5,000 servo motors a year need a front end that bolts to the machine and carries the main bearing. Datum: the machine's face at z 0, with z toward the motor; angles as seen from the motor.

- Machine: 220 mm square face, pilot 200 h7 and 4 mm high, four M12 on a 235 mm circle at 45 degrees. Nothing else may stand out of the face outside the pilot.
- Bearing: 110 mm outside, 27 wide, from z 12. Its outer ring must slide along at any temperature up to 90 °C, under 2,560 N across.
- Front cover: 177.5 mm across, seated at z 6 over an O-ring of 132 mm mean diameter; six M6 on a 162 mm circle from 30 degrees.
- Housing: begins at z 25, bore 195 mm, four M12 threads on a 224 mm circle from 30 degrees; a 6 mm dowel stands out 6 mm at (58, 102).
- Stator resin begins at z 33.5, outside a 123 mm circle.

The sliding bearing decides the material. An aluminium seat would open by 11.5e-6 x 110 x 70 = 0.09 mm when warm, and the ring could creep. Cast iron grows almost with the bearing, so a bore of 110.02 keeps its fit. Sand casting gives the ribbed back; pilot, faces, spigot and bore are turned.

The bearing's hub is 122 mm outside, which leaves a 6 mm wall and still enters the stator's resin ring. Behind the cover recess the web is 10 mm thick. That is too thin for the M6 threads, so six ribs, 16 mm wide, stand behind the screws.

The corner ears are 17 mm thick, with spot faces for the mounting washers; the middle is 25 mm. The housing's screw heads are 12 mm high and lie in 13 mm counterbores, below the machine face. The rear spigot is 194.9 mm across and 8 mm long, and carries an O-ring.

The part in FreeCAD (millimetres):

```python
"""Flange."""

import math
import FreeCAD as App
import Part
from FreeCAD import Vector

FRAME = 220
CORNER_D = 270
ARM = 132                       # width of each of the four arms of the housing's section
SHELL_D = 209                   # between the arms
LEAD_IN = 0.5
EDGE_BREAK = 0.3                # on cut edges that a hand meets
FIT = 0.1                       # play of a spigot, taken off the spigot
FLANGE_T, EAR_T = 25, 17
PILOT_D, PILOT_H = 199.98, 4    # the middle of h7
MOUNT_PCD, MOUNT_HOLE, MOUNT_SPOT, MOUNT_SPOT_DEPTH = 235, 13.5, 25, 1.5       # the spot face takes an ISO 7089 M12 washer
JACK_PCD, JACK_ANGLE = 251, 52.5                # four M6 jacking holes
TIE_PCD, TIE_ANGLE = 224, 30                    # four screws into each end of the housing
TIE_BORE, TIE_SEAT = 20, 13
RIM_BREAK = 0.6                                 # round both faces; the casting's draft takes up to half of it
RECESS_D, RECESS_Z = 178, 6
FLANGE_WEB_Z, FLANGE_HUB_D, FLANGE_RIB = 16, 122, 16
SPIGOT_D, SPIGOT_L, SPIGOT_BORE = 195, 8, 180
DOWEL_AT, DOWEL_D, DOWEL_L, DOWEL_IN = (58, 102), 6, 16, 10
GROOVE_W = 2.7
GROOVE_DEPTH = 1.5
GROOVE_LAND = 2.5
COVER_RING_D = 132
COVER_PCD = 162
FRONT_BEARING, FRONT_BEARING_Z = (50, 110, 27), 12
SEAT_PLAY = 0.02                                                # H7 seat of the floating ring
THREADS = {3: (0.5, 2.5, 3.4), 4: (0.7, 3.3, 4.5), 5: (0.8, 4.2, 5.5), 6: (1, 5, 6.6), 8: (1.25, 6.8, 9), 10: (1.5, 8.5, 11), 12: (1.75, 10.2, 13.5), 16: (2, 14, 17.5)}
DRILL_ANGLE = 140
TAP_COVER = (6, 11)
ORIGIN, Z_AXIS = Vector(0, 0, 0), Vector(0, 0, 1)


def tan(degrees):
    return math.tan(math.radians(degrees))


def polar(radius, degrees):
    return radius * math.cos(math.radians(degrees)), radius * math.sin(math.radians(degrees))


def circle_of(pcd, count, first=0):
    return [polar(pcd / 2, first + 360 * k / count) for k in range(count)]


def chamfered(points):
    """Corners (a, b), or (a, b, size) for a chamfered one, as plain points."""
    out = []
    for before, p, after in zip(points[-1:] + points[:-1], points, points[1:] + points[:1]):
        for q in (before, after) if len(p) > 2 else ():
            f = p[2] / math.dist(p[:2], q[:2])
            out.append((p[0] + (q[0] - p[0]) * f, p[1] + (q[1] - p[1]) * f))
        out += [p] * (len(p) == 2)
    return out


def half_section(points):
    """A section to revolve about z, from (radius, z) corners."""
    corners = [Vector(r, 0, z) for r, z in chamfered(points)]
    return Part.Face(Part.makePolygon(corners + corners[:1]))


def drill_depth(size, depth):
    """Depth of the tap drill's full diameter under a blind thread."""
    return math.ceil(depth + 2.5 * THREADS[size][0])


def tapped_hole(size, depth):
    """A blind thread that goes down from z = 0, with its tap drill's end."""
    core, end = THREADS[size][1] / 2, drill_depth(size, depth)
    section = half_section([(0, 0), (size / 2, 0), (size / 2, -depth), (core, -depth), (core, -end), (0, -end - core / tan(DRILL_ANGLE / 2))])
    return section.revolve(ORIGIN, Z_AXIS, 360)


def bore_ring(inside, outside, z0, z1):
    return half_section([(inside / 2, z0), (outside / 2, z0), (outside / 2, z1), (inside / 2, z1)])


TIES = circle_of(TIE_PCD, 4, TIE_ANGLE)
MOUNTS = circle_of(MOUNT_PCD, 4, 45)
JACKS = circle_of(JACK_PCD, 4, JACK_ANGLE)
COVER_SCREWS = circle_of(COVER_PCD, 6, 30)


def round_corners(body, radius):
    """Fillet the upright edges of a plate."""
    return body.makeFillet(radius, [e for e in body.Edges if e.BoundBox.ZLength > 1])


def cross_plate(height):
    """The outline that flange, housing and rear bracket share."""
    wide = Part.makeBox(FRAME, ARM, height, Vector(-FRAME / 2, -ARM / 2, 0))
    tall = Part.makeBox(ARM, FRAME, height, Vector(-ARM / 2, -FRAME / 2, 0))
    shell = Part.makeCylinder(SHELL_D / 2, height)
    return round_corners(wide.multiFuse([tall, shell]).removeSplitter(), 2)


def ear_plate(height):
    square = Part.makeBox(FRAME, FRAME, height, Vector(-FRAME / 2, -FRAME / 2, 0))
    return round_corners(square.common(Part.makeCylinder(CORNER_D / 2, height)), 5)


def spigot_outside(root, way):
    """Corners of a spigot with its O-ring groove, from its root to its tip."""
    r = (SPIGOT_D - FIT) / 2
    near, far = root + way * GROOVE_LAND, root + way * (GROOVE_LAND + GROOVE_W)
    return [(r, root), (r, near), (r - GROOVE_DEPTH, near), (r - GROOVE_DEPTH, far), (r, far), (r, root + way * SPIGOT_L, LEAD_IN)]


def pocket_outline(inset, z):
    """Outline of the pocket on the x axis, between the ribs at -30 and 30 degrees."""
    corner = 6
    r = corner - inset
    outside, inside = SPIGOT_BORE / 2 - 1, FLANGE_HUB_D / 2 + 1
    along = Vector(*polar(1, 30), 0)
    across = Vector(*polar(1, -60), 0)          # from the rib into the pocket
    off = FLANGE_RIB / 2 + corner
    upper = []
    # Corner arcs: the outer one from rim to rib, the inner one from rib to hub
    for distance, way in ((outside - corner, 1), (inside + corner, -1)):
        centre = along * math.sqrt(distance ** 2 - off ** 2) + across * off
        radial = centre * (way / distance)
        middle = (radial - across).normalize()
        arc = [centre + d * r for d in (radial, middle, across * -1)]
        upper += arc[::way]
    lower = [Vector(p.x, -p.y, z) for p in upper]
    upper = [Vector(p.x, p.y, z) for p in upper]
    return Part.Wire([
        Part.Arc(lower[0], Vector(outside - inset, 0, z), upper[0]).toShape(),
        Part.Arc(upper[0], upper[1], upper[2]).toShape(),
        Part.LineSegment(upper[2], upper[3]).toShape(),
        Part.Arc(upper[3], upper[4], upper[5]).toShape(),
        Part.Arc(upper[5], Vector(inside + inset, 0, z), lower[5]).toShape(),
        Part.Arc(lower[5], lower[4], lower[3]).toShape(),
        Part.LineSegment(lower[3], lower[2]).toShape(),
        Part.Arc(lower[2], lower[1], lower[0]).toShape(),
    ])


def flange_pockets():
    """Six cast pockets between the ribs behind the flange"""
    draft = (FLANGE_T - FLANGE_WEB_Z) * tan(3)
    pocket = Part.makeLoft([pocket_outline(0, FLANGE_T), pocket_outline(draft, FLANGE_WEB_Z)], True, True)
    pocket = pocket.makeFillet(3, [e for e in pocket.Edges if e.CenterOfMass.z < FLANGE_WEB_Z + 0.01])
    return [pocket.rotated(ORIGIN, Z_AXIS, 60 * k) for k in range(6)]


bore, hub_end = (FRONT_BEARING[1] + SEAT_PLAY) / 2, FRONT_BEARING_Z + FRONT_BEARING[2]
flange = ear_plate(EAR_T).fuse(cross_plate(FLANGE_T)).removeSplitter()
rims = [e for e in flange.Edges if e.CenterOfMass.z < 0.01 or e.CenterOfMass.z > FLANGE_T - 0.01]
flange = flange.makeChamfer(RIM_BREAK, rims)
pilot = half_section([(0, -PILOT_H), (PILOT_D / 2, -PILOT_H, LEAD_IN), (PILOT_D / 2, 0), (0, 0)]).revolve(ORIGIN, Z_AXIS, 360)
spigot = half_section([(SPIGOT_BORE / 2, FLANGE_T), *spigot_outside(FLANGE_T, 1), (SPIGOT_BORE / 2 + 0.5, FLANGE_T + SPIGOT_L)]).revolve(ORIGIN, Z_AXIS, 360)
hub = half_section([(0, FLANGE_T), (FLANGE_HUB_D / 2, FLANGE_T), (FLANGE_HUB_D / 2 - 0.5, hub_end), (0, hub_end)]).revolve(ORIGIN, Z_AXIS, 360)
flange = flange.multiFuse([pilot, spigot, hub]).removeSplitter()
flange = flange.cut(flange_pockets())

# Cover recess and bearing bore
recess = half_section([(0, -PILOT_H), (RECESS_D / 2 + LEAD_IN, -PILOT_H), (RECESS_D / 2, LEAD_IN - PILOT_H), (RECESS_D / 2, RECESS_Z), (bore, RECESS_Z, LEAD_IN),
                       (bore, hub_end - 1), (bore + 1, hub_end), (0, hub_end)])
flange = flange.cut(recess.revolve(ORIGIN, Z_AXIS, 360))
groove = bore_ring(COVER_RING_D - GROOVE_W, COVER_RING_D + GROOVE_W, RECESS_Z, RECESS_Z + GROOVE_DEPTH)
flange = flange.cut(groove.revolve(ORIGIN, Z_AXIS, 360))

holes = []
for x, y in TIES:
    screw = Part.makeCylinder(THREADS[12][2] / 2, FLANGE_T + 2, Vector(x, y, -1))
    head = Part.makeCylinder(TIE_BORE / 2, TIE_SEAT + 1, Vector(x, y, -1))
    holes.append(screw.fuse(head))
for x, y in MOUNTS:
    holes.append(Part.makeCylinder(MOUNT_HOLE / 2, EAR_T + 2, Vector(x, y, -1)))
for x, y in JACKS:
    holes.append(Part.makeCylinder(3, EAR_T + 2, Vector(x, y, -1)))
thread = tapped_hole(*TAP_COVER)
for x, y in COVER_SCREWS:
    place = App.Placement(Vector(x, y, RECESS_Z), App.Rotation(Vector(1, 0, 0), 180))
    holes.append(thread.transformed(place.toMatrix()))
flange = flange.cut(holes)

spots = [Part.makeCylinder(MOUNT_SPOT / 2, MOUNT_SPOT_DEPTH, Vector(x, y, EAR_T - MOUNT_SPOT_DEPTH)) for x, y in MOUNTS]
dowel_depth = DOWEL_L - DOWEL_IN + 1
dowel = Part.makeCylinder(DOWEL_D / 2 + 0.1, dowel_depth, Vector(*DOWEL_AT, FLANGE_T - dowel_depth))
flange = flange.cut(spots + [dowel])

# Broken mouths of the holes that stay open
mouths = []
for points, d in ((TIES, TIE_BORE), (MOUNTS, MOUNT_HOLE), (JACKS, 6)):
    for x, y in points:
        mouths.append(Part.makeCone(d / 2 + EDGE_BREAK, d / 2, EDGE_BREAK, Vector(x, y, 0)))
for points, d, z in ((MOUNTS, MOUNT_HOLE, EAR_T - MOUNT_SPOT_DEPTH), (JACKS, 6, EAR_T)):
    for x, y in points:
        mouths.append(Part.makeCone(d / 2, d / 2 + EDGE_BREAK, EDGE_BREAK, Vector(x, y, z - EDGE_BREAK)))
flange = flange.cut(mouths)

result = flange
Part.show(result)
```
